On a gravel bicycle's rear suspension, two guide pins slide in bores beside the seat tube. Each bore is open at its upper end and needs closing against mud and water. Measure from the bore's axis and from its mouth.

- The bore is 16.5 mm wide. At full stroke the pin's head comes to 6 mm below the mouth.
- The face round the mouth reaches 11 mm outward. It is 17 mm high at that edge and 27 mm high toward the seat tube.
- The seat joint's flank stands 14 mm inward of the axis. It soon ends: on the axis's line, the joint's front edge is about 7 mm above the mouth.
- The rider's calves pass close by, so no hard step over 2 mm may remain.
- It must come out by hand for access to the pin's screw.
- 20,000 a year, two per bicycle, left and right.

Sealing, soft edges and removal by hand all point to rubber, so the cap is moulded in EPDM, which stands weather.

A 17 mm plug pushes into the 16.5 mm bore and holds by its squeeze alone. It is only 4 mm long, which leaves 2 mm to the pin's head at full stroke. A 9 mm hollow runs up through the plug, because solid rubber hardly compresses and would be hard to push in.

Above the mouth the cap carries on the shape of the face, 0.5 mm inside its outer edge, and shrinks over 18 mm to a smaller, soft end, which stands free just in front of the seat joint. That leaves a metal step of about 1 mm at most. The shape is the same above and below its middle, so turning it half round fits the other side and one mould serves all 20,000.

The model, in CadQuery:

```python
"""Pin cap."""

import math
import cadquery as cq

CLUSTER_LUG = ([(-16.5, 391.5, 55)], [(-62, 416, 60), (16.5, 434, 10)], (34, 9.5, 5.5, 4))
PIN_X = 31
PIN_CAP = [(0, 10.5, 8.5, 12.5), (9, 8, 7, 11), (18, -2, 4.5, 7)]  # z, the outer side's distance from the bore's axis, half height there and on the side toward the seat tube
CAP_BORE = 16.5


def filleted(corners, z):
    """Straights and arcs through corners at height z, each a point followed by its radius."""
    points, arcs, edges = [cq.Vector(x, y, z) for x, y, _ in corners], [], []
    for k, (p, (_, _, r)) in enumerate(zip(points, corners)):
        a, b = (points[k - 1] - p).normalized(), (points[(k + 1) % len(points)] - p).normalized()
        half = a.getAngle(b) / 2
        arcs.append([
            p + a * (r / math.tan(half)),
            p + (a + b).normalized() * (r * (1 / math.sin(half) - 1)),
            p + b * (r / math.tan(half)),
        ])
    for k, arc in enumerate(arcs):
        edges += [cq.Edge.makeLine(arcs[k - 1][-1], arc[0]), cq.Edge.makeThreePointArc(*arc)]
    return cq.Wire.assembleEdges(edges)


inside = CLUSTER_LUG[2][0] / 2 + 0.3 - PIN_X
sections = [
    filleted([(inside, -high, 1.5), (x, -low, 3), (x, low, 3), (inside, high, 1.5)], z)
    for z, x, low, high in PIN_CAP
]
cap = (
    cq.Workplane(obj=cq.Solid.makeLoft(sections, False))
    .union(cq.Workplane("XY").circle(CAP_BORE / 2 + 0.25).extrude(-4))
    .cut(cq.Workplane("XY", origin=(0, 0, -4)).circle(4.5).extrude(11))
)

result = cap
```
